- Job: the grip of a hand stamp. The thumb must feel which side is the front.
- Datum: centre of the steel top that it stands on. The top is 0.8 mm thick, with a 3.2 mm hole in the centre and 2.2 mm holes 4.1 mm to the left and right.
- Screw: thread-forming, 3 x 10 mm, from below; it reaches 9.2 mm above the datum, with a 1 mm tapered tip.
- Cap: its shoulder rests 28.4 mm above the datum. Its lip goes 2.8 mm down, 21.7 mm across with a flat 7.3 mm in front of the axis and 2.5 mm radii where the two meet. Two snap beads, left and right, are 7 mm long, stand 0.3 mm proud and lie 1.4 mm below the shoulder. An arched notch in the cap's front, 15.5 mm wide and 4.85 mm high, is to be filled.
- Loads: 150 N down, 50 N up.
- Room: 28 mm across.
- Assembly without glue. 200,000 a year.

The grip is injection moulded in ABS. It swells from a 10.6 mm foot to 24.4 mm at the cap, which suits the palm and lets it leave the cavity upward. A core could not leave through the foot, so the handle is hollow from the top, with a 1.6 mm wall.

A flat 8.6 mm in front of the axis and 17 mm wide at the top tells the thumb where the front is. It has 1 degree of draft and continues as a tongue into the cap's notch. Two 2 mm pegs, 0.7 mm long, keep it facing forward.

The screw bites into a boss 6.4 mm across and 11 mm high, with a 2.4 mm bore. Over 8.2 mm of full thread, 50 N gives 50 / (π x 3 x 8.2) = 0.65 MPa.

The mouth is 3 mm deep, so the cap rests on the rim and not on its lip. Its two snap grooves are 8 mm long and only 0.2 mm deep, so they strip off the core. That limits the cap's hold.

CAD program (FreeCAD, mm):

```python
"""Handle. Origin: on the axis, at the seam with the cap, 28.4 mm above the datum."""

import FreeCAD as App
import Part
from FreeCAD import Vector
from math import cos, radians, sin, tan

PEG_X = 4.1
ROOT_R = 0.4
HANDLE_R = 12.2
FOOT_R = 5.3
HANDLE_H = 28.4
HANDLE_PROFILE = [(HANDLE_R, 0), (11.5, -9.5), (9.3, -19), (FOOT_R, -HANDLE_H)]
HANDLE_ENDS = (269, 244)
FLAT_Y, DRAFT = 8.6, 1
TONGUE_W = 15.2
TONGUE_H = 4.7
TONGUE_PROFILE, TONGUE_ENDS = [(TONGUE_W / 2, 0), (7.1, 2.2), (5.6, 3.7), (3, 4.5), (0, TONGUE_H)], (93, 180)
WALL, FOOT_T = 1.6, 2
HANDLE_ROOM = [(r - WALL, z) for r, z in HANDLE_PROFILE[:-1]] + [(4.6, FOOT_T - HANDLE_H)]
RIM_T = 1.3
MOUTH_H = 3
MOUTH_R = 2.5
LIP_H = 2.8
BEAD_H = 0.2
BEAD_R = 1.2
GROOVE_L = 8
BOSS_D, BOSS_H, BOSS_BORE, PEG_D, PEG_H = 6.4, 11, 2.4, 2, 0.7


def heading(angle):
    return Vector(cos(radians(angle)), 0, sin(radians(angle)))


def smooth(profile, tangents):
    """A cubic spline edge through (x, z) points; a tangent of None is left to the curve."""
    points = [Vector(x, 0, z) for x, z in profile]
    steps = [a.distanceToPoint(b) for a, b in zip(points, points[1:])]
    slopes = [Vector() if t is None else t for t in tangents]
    # Settle the free slopes until the curvature is continuous
    for _ in range(60):
        for i, tangent in enumerate(tangents):
            if tangent is None:
                h, k = steps[i - 1], steps[i]
                pull = (points[i] - points[i - 1]) * (3 * k / h) + (points[i + 1] - points[i]) * (3 * h / k)
                slopes[i] = (pull - slopes[i - 1] * k - slopes[i + 1] * h) * (0.5 / (h + k))
    poles = [points[0]]
    for i, h in enumerate(steps):
        poles += [points[i] + slopes[i] * (h / 3), points[i + 1] - slopes[i + 1] * (h / 3)]
    poles.append(points[-1])
    knots = [float(sum(steps[:i])) for i in range(len(points))]
    mults = [4] + [2] * (len(points) - 2) + [4]
    curve = Part.BSplineCurve()
    curve.buildFromPolesMultsKnots(poles, mults, knots, False, 3)
    return curve.toShape()


def behind(inset=0):
    """A block that fills the axis side of the thumb flat's plane, or of one behind it."""
    size = 3 * HANDLE_H
    block = Part.makeBox(size, 3 * HANDLE_R, size, Vector(-size / 2, 0, -size / 2))
    block.rotate(Vector(0, 0, 0), Vector(1, 0, 0), DRAFT)
    block.translate(Vector(0, inset - FLAT_Y, 0))
    return block


def knob(profile, ends, inset=0):
    """A smooth profile turned about z, and cut off at the front plane."""
    start, end = ends
    side = smooth(profile, [heading(start)] + [None] * (len(profile) - 2) + [heading(end)])
    (r0, z0), (r1, z1) = profile[0], profile[-1]
    rest = Part.makePolygon([Vector(r1, 0, z1), Vector(0, 0, z1), Vector(0, 0, z0), Vector(r0, 0, z0)])
    face = Part.Face(Part.Wire([side] + rest.Edges))
    return face.revolve(Vector(0, 0, 0), Vector(0, 0, 1), 360).common(behind(inset))


def mouth(depth, bead_l):
    """The room to cut out for the cap's lip: a snap groove on each side, and a flat that keeps the cap from turning."""
    beads = Part.makeTorus(HANDLE_R - RIM_T + BEAD_H - BEAD_R, BEAD_R, Vector(0, 0, -LIP_H / 2)).common(
        Part.makeBox(2 * HANDLE_R, bead_l, LIP_H, Vector(-HANDLE_R, -bead_l / 2, -LIP_H))
    )
    room = Part.makeCylinder(HANDLE_R - RIM_T, depth, Vector(0, 0, -depth))
    room = beads.fuse(room).common(behind(RIM_T))
    return room.makeFillet(MOUTH_R, [e for e in room.Edges if isinstance(e.Curve, Part.Ellipse)])


def tongue():
    """The arch in which the handle's flat rises into the cap."""
    start, top = TONGUE_ENDS
    points = TONGUE_PROFILE + [(-x, z) for x, z in TONGUE_PROFILE[-2::-1]]
    tangents = [None] * len(points)
    tangents[0] = heading(start)
    tangents[len(TONGUE_PROFILE) - 1] = heading(top)
    tangents[-1] = heading(-start)
    base = Part.makeLine(Vector(-TONGUE_W / 2, 0, 0), Vector(TONGUE_W / 2, 0, 0))
    face = Part.Face(Part.Wire([smooth(points, tangents), base]))
    return face.extrude(Vector(0, -HANDLE_R, 0)).cut(behind(RIM_T))


handle = (
    tongue()
    .common(behind())
    .fuse(knob(HANDLE_PROFILE, HANDLE_ENDS))
    .cut(knob(HANDLE_ROOM, HANDLE_ENDS, WALL))
    .cut(mouth(MOUTH_H, GROOVE_L))
)

# Boss for the screw, and two pegs that keep the flat to the front
floor_z = FOOT_T - HANDLE_H
root = BOSS_D / 2 + ROOT_R
boss_l = BOSS_H - FOOT_T
boss = Part.makeCone(BOSS_D / 2, BOSS_D / 2 - boss_l * tan(radians(DRAFT / 2)), boss_l, Vector(0, 0, floor_z))
handle = handle.fuse(boss)
root_box = App.BoundBox(-root, -root, floor_z - 0.1, root, root, floor_z + 0.1)
handle = handle.makeFillet(ROOT_R, [e for e in handle.Edges if root_box.isInside(e.BoundBox)])
handle = handle.cut(Part.makeCylinder(BOSS_BORE / 2, HANDLE_H, Vector(0, 0, -HANDLE_H)))
pegs = [Part.makeCylinder(PEG_D / 2, PEG_H, Vector(x, 0, -HANDLE_H - PEG_H)) for x in (PEG_X, -PEG_X)]

result = handle.multiFuse(pegs).removeSplitter()
Part.show(result)
```
